An elbow reducer, its belt pulley's bearing and the aluminium ear of a robot arm must share one axis. Your part brings them together.

Zero is the ear's outer seat face; outward is positive. The ear is 5 thick there, with a 50 mm bore. Behind it the reducer has a 50 mm recess, 2 deep. A 70 mm counterbore, 3 deep, surrounds the seat. Twelve M3 screws on a 58 mm circle, the first at 15°, pull the reducer against the ear from outside. Grease ports with M3 threads lie on the same circle at 0° and 180°.

The bearing is 30 × 42 × 7 and stands from −6.5 to +0.5. It must be able to float outward by 0.25, then be held against 100 N. Belt pull is up to 150 N. The pulley's 33 mm hub passes out through your part. It runs warm; 1,000 a year.

One spigot does the centring. At 49.96 mm across and 7 long, it passes through the 5 mm ear and 2 into the reducer's recess. The 42 mm bearing seat inside it is turned in the same chucking, so the two are concentric.

The seat ends at +0.75 in a lip with a 39 mm bore. That gives the bearing its 0.25 of float and lets the 33 mm hub through. The lip is 1.25 thick; 100 N on π × 42 × 1.25 mm² is under 1 MPa.

A 68 mm flange, 2 thick, lies in the counterbore under the reducer's own screws, so the ring needs none of its own. It has fourteen 3.4 mm holes: twelve for screws, two for nipple and drain.

Loads are small, and aluminium grows with the ear when warm. The ring is turned from tube, drilled and anodised.

CAD program (build123d, mm):

```python
"""J3 centring ring."""

import math
from functools import cache
from typing import NamedTuple
from build123d import *

def sin(angle):
    return math.sin(math.radians(angle))


def cos(angle):
    return math.cos(math.radians(angle))


def circle_of(diameter, count, start=0, centre=(0, 0)):
    """Evenly spaced points on a bolt circle."""
    return angles_on(diameter, [start + 360 * k / count for k in range(count)], centre)


def angles_on(diameter, angles, centre=(0, 0)):
    return [(centre[0] + diameter / 2 * cos(a), centre[1] + diameter / 2 * sin(a)) for a in angles]


LEAD_IN = 0.5
PLAY = 0.04
CLEAR = {2.5: 2.9, 3: 3.4, 4: 4.5, 5: 5.5, 6: 6.6, 8: 9}


class Reducer(NamedTuple):
    """A hat-type strain-wave unit; lengths run from the face of its hub."""

    ratio: int
    hub: float
    hub_length: float
    ring: float
    ring_length: float
    back: float
    length: float
    recess: float
    shaft: float
    shaft_end: float
    bore: float
    bearing: tuple
    nose_bearing: tuple
    spline: float
    screw: float
    thread: float
    hub_holes: list
    ring_holes: list
    shaft_holes: list
    back_holes: list
    grease_angles: tuple

    @property
    def seat(self):
        return self.hub_length + self.ring_length

    @property
    def grease_holes(self):
        """Inlet and drain, between the hub's screws."""
        return angles_on(2 * math.hypot(*self.hub_holes[0]), self.grease_angles)


R1 = Reducer(50, 86, 12.5, 110, 22, 90, 40, 60, 40, 7.5, 29, (52, 7), (52, 7), 64, 4, 11, circle_of(74, 12), circle_of(102, 12, 15), circle_of(34.5, 4, 45), circle_of(62, 3, 90), (45, 135))
R2 = R1._replace(ratio=100, length=38, shaft_end=-2, bore=34, nose_bearing=(), shaft_holes=[], back_holes=[], grease_angles=())
R3 = Reducer(100, 70, 13, 90, 17, 72, 33, 50, 30, -1.5, 0, (42, 7), (), 52, 3, 10, circle_of(58, 12, 15), circle_of(82, 12, 15), circle_of(22, 4, 45), [], (180, 0))
R4 = Reducer(50, 62, 12, 80, 16, 64, 32, 46, 30, 7.5, 19, (37, 4), (42, 7), 46, 3, 10, circle_of(54, 8, 22.5), circle_of(73, 12, 15), circle_of(24.5, 4, 45), circle_of(51, 3, 90), (0, 180))
R5 = Reducer(50, 50, 10, 70, 14, 54, 25.5, 32, 20, 0.5, 0, (27, 4), (), 36, 3, 6, circle_of(41, 8, 22.5), circle_of(63, 8, 22.5), circle_of(11, 3, 90), [], (180, 0))
REDUCERS = dict(J1=R1, J2=R2, J3=R3, J4=R4, J5=R5)
PILOT = 2
BEARING_LIP = 1.5
J3_HUB_FACE = 67
J3_RING_SEAT = 72
J5_HUB_FACE = 37
FORK_SEAT = 42
PULLEY_BEARINGS = dict(J3=(30, 42, 7), J5=(17, 26, 5))
RING_FLANGE = 2
END_PLAY = 0.25  # between each of these bearings and its ring's lip
CENTRING_WEB = dict(J3=J3_RING_SEAT - J3_HUB_FACE, J5=FORK_SEAT - J5_HUB_FACE)


class Side(NamedTuple):
    """A flat face that looks along +X, -Y and so on. Points on it have the two other coordinates, in their order."""

    way: str
    level: float
    tilt: float = 0  # about y

    @property
    def out(self):
        return Vector(*[(self.way[1] == a) * int(self.way[0] + "1") for a in "XYZ"]).rotate(Axis.Y, self.tilt)

    @property
    def plane(self):
        upright = {"X": Plane.YZ.offset(self.level), "Y": Plane.XZ.offset(-self.level), "Z": Plane.XY.offset(self.level)}[self.way[1]]
        return Plane(Rot(0, self.tilt, 0) * upright.location)

    def above(self, height):
        return self._replace(level=self.level + height * int(self.way[0] + "1"))

    def at(self, u=0, v=0):
        return self.plane.from_local_coords((u, v, 0))

    def place(self, point=(0, 0), turn=0):
        return Plane(self.at(*point), x_dir=self.plane.x_dir, z_dir=self.out).location * Rot(0, 0, turn)

    def places(self, points):
        return [self.place(p) for p in points]


def top(z):
    return Side("+Z", z)


def outline(points, radius=0):
    """A polygon; a third number at a point, or radius, rounds that corner."""
    clockwise = sum(a[0] * b[1] - a[1] * b[0] for a, b in zip(points, [*points[1:], points[0]])) < 0
    with BuildSketch() as s:
        Polygon(*[p[:2] for p in (points[::-1] if clockwise else points)], align=None)
        for p in points:
            if r := p[2] if len(p) > 2 else radius:
                fillet(s.vertices().sort_by_distance((*p[:2], 0))[0], r)
    return s.sketch


def turned(profile, place=Location(), angle=360):
    """A profile of (radius, height) points, revolved about the z axis of that place."""
    with BuildPart() as p:
        revolve(Plane.XZ * (outline(profile) if isinstance(profile, list) else profile), Axis.Z, angle)
    return p.part.moved(place)


FEATURES = []
POINT = (0.36, 0.6)  # of a drill on the mill and in a jig, in radii


def cut(feature, tools):
    FEATURES.append(feature)
    add(tools, mode=Mode.SUBTRACT)


def drill(side, points, diameter, depth, blind=False, ream=False, jig=False):
    r = diameter / 2
    tool = turned([(0, -depth - blind * POINT[jig] * r), (r, -depth), (r, 0), (0, 0)])
    cut(dict(kind="drill", side=side, points=points, d=diameter, depth=depth, blind=blind, ream=ream, jig=jig), [tool.moved(p) for p in side.places(points)])


def centring_ring_profile(joint):
    """The pulley's bearing floats up to its lip, which takes the wave generator's outward thrust; the reducer's back cover takes the inward."""
    unit, seat, lip, end = REDUCERS[joint], PULLEY_BEARINGS[joint][1] / 2, RING_FLANGE - BEARING_LIP + END_PLAY, -CENTRING_WEB[joint] - PILOT
    flange, spigot = unit.hub / 2 - 1, (unit.recess - PLAY) / 2
    return ([(flange, RING_FLANGE), (flange, 0), (spigot, 0), (spigot, end + LEAD_IN), (spigot - LEAD_IN, end)],
            [(seat - 1.5, RING_FLANGE), (seat - 1.5, lip), (seat, lip), (seat, end + 0.3), (seat + 0.3, end)])


def ring_of(profile):
    return turned(profile[0] + profile[1][::-1])


def flanged(profile, face, holes, size):
    with BuildPart() as p:
        add(ring_of(profile))
        drill(top(face), holes, CLEAR[size], face)
    return p.part


@cache
def make_j3_centring_ring():
    return flanged(centring_ring_profile("J3"), RING_FLANGE, R3.hub_holes + R3.grease_holes, 3)


def point(frame, *p):
    return [round(v, 4) for v in (frame * Pos(*p)).position]


result = make_j3_centring_ring()
```
